A prosthetic leg hangs from a printed plastic socket made for one wearer. This part anchors the leg to the socket's lower end. Heights are from the adapter's seat, up positive, on the shank's axis.

- From below comes an adapter head, 40 mm in diameter, with a sealing ring 2.3 to 5 mm under the seat and four blind M6 threads, 11.5 mm deep, on an 18 mm square. Its M6 x 16 countersunk screws are driven from above.
- The liner rests on a ball of 38 mm radius, centred at +50. Nothing may enter it. A foam pad, laid in over the screw heads, fills any hollow below it.
- The socket's outside is at least 25 mm in radius at -9 and 35 mm at +16. Leave it 3 mm of wall.
- The part goes in from above.
- Each step brings 1,000 N, 115 N m of bending and 15 N m of twist.
- Sweat; the space above holds a vacuum.
- 400 a year.

The socket's end is too slim for flange screws, so I bond a bowl into it from inside. Its outside is a cone, 22 mm in radius at the bottom and 31 at +16, with a nearly straight band above. The ankle's moment shears the bond with 115,000 / (π × (26.5² × 24.7 + 31.25² × 12)) = 1.3 MPa, a little more once the flutes are taken off. Four 6 mm flutes take the twist, and a half-round groove lets the adhesive set as a locking ring.

It is round, so it is turned from 6061 at both ends; flutes and holes follow on the mill. Sweat would corrode bare metal and creep under the bond, so before it is bonded in, the block is anodised all over, about 10 µm thick, and left unsealed so that the adhesive grips. The film takes about 0.01 mm off the skirt's bore, which has 0.1 mm of play on the head. The floor is 6 mm thick, which sinks the screw heads and leaves 10 mm of screw for the adapter. Below it a skirt of 40.1 mm bore, 7 mm deep with a lead-in, pilots the head and covers its sealing ring. The bowl's side is 2 mm thick, measured along the radius, and its rim is cut to the liner's ball.

CAD program (CadQuery, mm):

```python
"""Socket block. A bowl, bonded into the socket's end from inside: the ankle's moment shears the bond with 1.4 MPa. The adapter is screwed to it metal on metal,
and their joint stays shut to 215 N m. The bowl is anodised before it is bonded in, and left unsealed. z runs up the shank's axis, and the adapter's seat is at z = 328"""

import math
import cadquery as cq

EDGE = 0.5
SOCKET_Z = 315
LINER_Z, CUP_R = 340, 38  # pad, socket and liner share one ball end, which runs out as a cone: total contact
PLUG_D = 40
PLUG_H = 13
PLUG_LEAD = (0.5, 1.5)
BLOCK_SIDE = [(22, 321), (31, 344), (31.5, 356)]  # radius, z: the bowl's bonded seat in the socket
BLOCK_FLOOR = 6
BLOCK_WALL = 2
BLOCK_FLUTE, BLOCK_FLUTE_AT, BLOCK_FLUTE_Z = 6, 26, 332  # four ribs of the socket lie in them, and take the twist
BOND_GROOVE, BOND_GROOVE_Z = 2, 349  # half of it in each part: the adhesive sets in it as a ring, which locks the bowl in
ANCHOR_PITCH = 18
SLIP = 0.05
SUNK_HEAD = (13.44, 3.72, 4)
CLEAR = {5: 5.5, 6: 6.6, 8: 9}
PLUG_Z = SOCKET_Z + PLUG_H  # the adapter's seat
PAD_Z = PLUG_Z + BLOCK_FLOOR


def on_cup(radius):
    """Height of the socket's ball end at that radius."""
    return LINER_Z + CUP_R - math.sqrt(CUP_R ** 2 - radius ** 2)


def turned(points):
    """A turned piece, from the (radius, z) points of its half section."""
    return cq.Workplane("XZ").polyline(points).close().revolve(360, (0, 0, 0), (0, 1, 0))


def block_body():
    """The outside of the socket's block."""
    flutes = (
        cq.Workplane("XY", origin=(0, 0, BLOCK_FLUTE_Z))
        .polarArray(BLOCK_FLUTE_AT, 0, 360, 4)
        .circle(BLOCK_FLUTE / 2)
        .extrude(-PLUG_H)
    )
    return turned([(0, low), *BLOCK_SIDE, (0, top)]).cut(flutes)


def bond_ring():
    return (
        cq.Workplane("XZ")
        .moveTo(BLOCK_SIDE[-1][0], BOND_GROOVE_Z)
        .circle(BOND_GROOVE / 2)
        .revolve(360, (0, 0, 0), (0, 1, 0))
    )


def block_hollow():
    """Radius and z of the bowl's inside, from its floor up to the ball end."""
    (r0, z0), (r1, z1), _ = BLOCK_SIDE
    r = r1 - BLOCK_WALL
    return [(r - (z1 - PAD_Z) * (r1 - r0) / (z1 - z0), PAD_Z), (r, z1), (r + EDGE / 2, on_cup(r + EDGE / 2))]


hollow, skirt, (lead, long) = block_hollow(), PLUG_D / 2 + SLIP, PLUG_LEAD
low, top = BLOCK_SIDE[0][1], BLOCK_SIDE[-1][1]
ball_end = cq.Workplane("XY", origin=(0, 0, LINER_Z + CUP_R)).sphere(CUP_R)

result = (
    block_body()
    .cut(turned([(0, PAD_Z), *hollow, (0, top)]))
    .cut(turned([(0, low), (skirt + lead, low), (skirt, low + long), (skirt, PLUG_Z), (0, PLUG_Z)]))
    .cut(ball_end)
    .cut(bond_ring())
    .copyWorkplane(cq.Workplane("XY", origin=(0, 0, PAD_Z)))
    .rarray(ANCHOR_PITCH, ANCHOR_PITCH, 2, 2)
    .cskHole(CLEAR[6], SUNK_HEAD[0], 90)
)
```
